The front end of an air cylinder needs a plug that closes the bore, guides a polished 11.95 mm rod and takes the piston's blow. Measure from the inner face of the circlip that holds it, positive into the cylinder. The barrel is 26 mm in bore to 2.9 mm, then narrows by a 30° cone to 25 mm; the plug's inner face must lie at 7.6 mm, where a 1.5 mm air drilling is centred.

The machine's mounting face is at -3.4 mm and nothing may pass it. The circlip's lugs leave 17.8 mm clear. It houses a 12 x 16 x 2.6 U-cup rod seal and a 22 x 1.5 O-ring. The piston's 20 mm land, crossed by two 2.5 mm slots, strikes with 4.6 kN. The rod moves at up to 500 mm/s, greased, with no outside side load. The shop stocks no bearing alloys; 20,000 are needed yearly.

With no bearing alloy to hand, I turn the collar from 6061 and hard anodise it, so that the rod runs on the coat. All fits come from one chucking, which keeps the bearing true to the outside.

Behind the seal there is little length left for a bearing, so a 15 mm nose reaches out through the circlip and stops 0.5 mm under the mounting face. The bearing is then 5.7 mm long, including a 0.8 mm grease groove. It is bored 12.03 mm, and the coat closes it to about 12.0.

The seal sits in a 16 x 3 mm groove. The lip in front of it is opened to 13 mm so that pressure reaches the seal, and it is dished 0.5 mm so that the piston never strikes it. The blow lands on solid metal between 16 and 20 mm: 4,600 N on 103 mm², or 45 MPa. A 0.5 mm chamfer on the inner edge keeps the air drilling open.

The model, in CadQuery:

```python
"""Collar. Origin: middle of the face that bears on the circlip."""

import math
import cadquery as cq

BORE = 25
EDGE = 0.3  # lead-in and broken edge
SEAL_LEAD = 30  # degrees to the axis, on the barrel's cone, which the O-ring has to pass, and on the plug's cone
END_DEPTH = 11  # from the mounting face to the plug's inner face
SEAT_D = 26
SEAT_DEPTH = 6.3
CLIP_Y = 2.2
ROD = 12
PLUG_D = BORE - 0.1
STEP_PLAY = 0.3  # to the tube's step, so that the circlip enters, coats included
FLANGE_D = SEAT_D - 0.15
PLUG_NOSE = 0.5  # chamfer under the port's drilling
GASKET_GROOVE_D = 22.6
GASKET_GROOVE_W = 2
GASKET_LAND = 1.5  # from the plug's inner face to the groove
CLIP_T = 1.2
NOSE_D = 15
NOSE_ROOT_R = 0.4
NOSE_Y = 0.5  # the nose stays under the mounting face
COLLAR_Y = CLIP_Y + CLIP_T  # its flange bears on the circlip
COLLAR_L = END_DEPTH - COLLAR_Y
NOSE_H = COLLAR_Y - NOSE_Y
COLLAR_LIP_D = 13  # lets the pressure reach the seal
COLLAR_LIP_L = 1.5
COLLAR_DISH = 0.5  # the lip falls away from the stop face, so the piston never strikes it
ROD_GROOVE_D = 16
ROD_GROOVE_W = 3
BEARING_D = ROD + 0.03  # the hard coat closes it to the rod's nominal size
GREASE_GROOVE_D = 12.8  # in the bearing, packed at assembly
GREASE_GROOVE_Y = 0.5  # from the face that bears on the circlip
GREASE_GROOVE_W = 0.8


def turned(outline):
    """A solid of revolution about the Y axis, from its (radius, y) outline."""
    return cq.Workplane("XY").polyline(outline).close().revolve(360, (0, 0, 0), (0, 1, 0))


def plug_outline():
    """Outside of the plug as (radius, depth from the mounting face), from the flange to the inner face."""
    step = SEAT_DEPTH - STEP_PLAY
    slope = 1 / math.tan(math.radians(SEAL_LEAD))
    groove = END_DEPTH - GASKET_LAND
    return [(FLANGE_D / 2, step + (SEAT_D - FLANGE_D) / 2 * slope), (PLUG_D / 2, step + (SEAT_D - PLUG_D) / 2 * slope),
            (PLUG_D / 2, groove - GASKET_GROOVE_W), (GASKET_GROOVE_D / 2, groove - GASKET_GROOVE_W),
            (GASKET_GROOVE_D / 2, groove), (PLUG_D / 2, groove),
            (PLUG_D / 2, END_DEPTH - PLUG_NOSE), (PLUG_D / 2 - PLUG_NOSE, END_DEPTH)]


COLLAR_PLUG = [(r, depth - COLLAR_Y) for r, depth in plug_outline()]

groove_end = COLLAR_L - COLLAR_LIP_L
collar = turned([(0, -NOSE_H), (NOSE_D / 2 - EDGE, -NOSE_H), (NOSE_D / 2, EDGE - NOSE_H), (NOSE_D / 2, 0),
                 (FLANGE_D / 2, 0), *COLLAR_PLUG, (0, COLLAR_L)])
nose_root = cq.selectors.BoxSelector((-NOSE_D / 2 - 0.1, -0.1, -NOSE_D / 2 - 0.1),
                                     (NOSE_D / 2 + 0.1, 0.1, NOSE_D / 2 + 0.1), boundingbox=True)
collar = collar.edges(nose_root).fillet(NOSE_ROOT_R)

# Bearing bore, the dished lip in front of the seal, and the grooves for seal and grease
mouth_r = ROD / 2 + EDGE
bore = turned([(0, -NOSE_H), (mouth_r, -NOSE_H), (BEARING_D / 2, mouth_r - BEARING_D / 2 - NOSE_H),
               (BEARING_D / 2, GREASE_GROOVE_Y), (GREASE_GROOVE_D / 2, GREASE_GROOVE_Y),
               (GREASE_GROOVE_D / 2, GREASE_GROOVE_Y + GREASE_GROOVE_W),
               (BEARING_D / 2, GREASE_GROOVE_Y + GREASE_GROOVE_W),
               (BEARING_D / 2, groove_end - ROD_GROOVE_W), (ROD_GROOVE_D / 2, groove_end - ROD_GROOVE_W),
               (ROD_GROOVE_D / 2, groove_end), (COLLAR_LIP_D / 2, groove_end),
               (COLLAR_LIP_D / 2, COLLAR_L - COLLAR_DISH), (ROD_GROOVE_D / 2, COLLAR_L), (0, COLLAR_L)])

result = collar.cut(bore)
```
